- Guides a corrugated cable hose where it leaves the moving holder of an X-ray stand.
- Datum: the hose's axis.
- Hose: 94 outside. It runs in a rubber sleeve that fits a hole of 103 and a plate of 6.
- Support: a steel rod of 16, parallel to the hose, arrives 69 from the axis, at 230°.
- The hose pulls up to 150 N in any direction as the stand moves.
- Staff can touch it.
- 100 a year.

The sleeve fixes the hole and the plate, so what remains is how much metal to leave and how to meet the rod. I cut the ring from 6 mm S355 by laser, 119 mm outside, which leaves a rim 8 wide.

At the rod the rim grows into a round lug of 32, so there is 8 mm of plate all round the rod's end for a weld. The lug's edge stays 1.5 mm outside the hole.

The worst pull is along the hose. It chiefly twists the two limbs of the rim beside the lug: 150 × 55 / 2 / (0.22 × 8 × 6²) = 65 MPa in shear, which counts as 65 × √3 = 113 MPa. If the hose catches only on the side away from the lug, the lever doubles and the stress with it, to 226 MPa, still under the steel's yield of 355. The ring is tumbled to take off its sharp edges, then powder-coated after welding.

The model, in CadQuery:

```python
"""Stay ring."""

import math
import cadquery as cq


def polar(r, angle, centre=(0, 0)):
    return centre[0] + r * math.cos(math.radians(angle)), centre[1] + r * math.sin(math.radians(angle))


class Grommet:
    """A rubber sleeve: the hole that it fits, its own bore and its length."""

    def __init__(self, hole, bore, length):
        self.hole = hole
        self.bore = bore
        self.length = length


HOSE_LINER = Grommet(103, 96, 10)
STAY_D = 16
STAY_PLATE = 6
STAY_LUG = polar(69, 230)
STAY_LINER = Grommet(HOSE_LINER.hole, HOSE_LINER.bore, STAY_PLATE)

lug = cq.Workplane("XY").center(*STAY_LUG).circle(STAY_D).extrude(STAY_PLATE)
bore = cq.Workplane("XY").circle(STAY_LINER.hole / 2).extrude(STAY_PLATE)

ring = (
    cq.Workplane("XY")
    .circle(STAY_LINER.hole / 2 + 8)
    .extrude(STAY_PLATE)
    .union(lug)
    .cut(bore)
)

result = ring
```
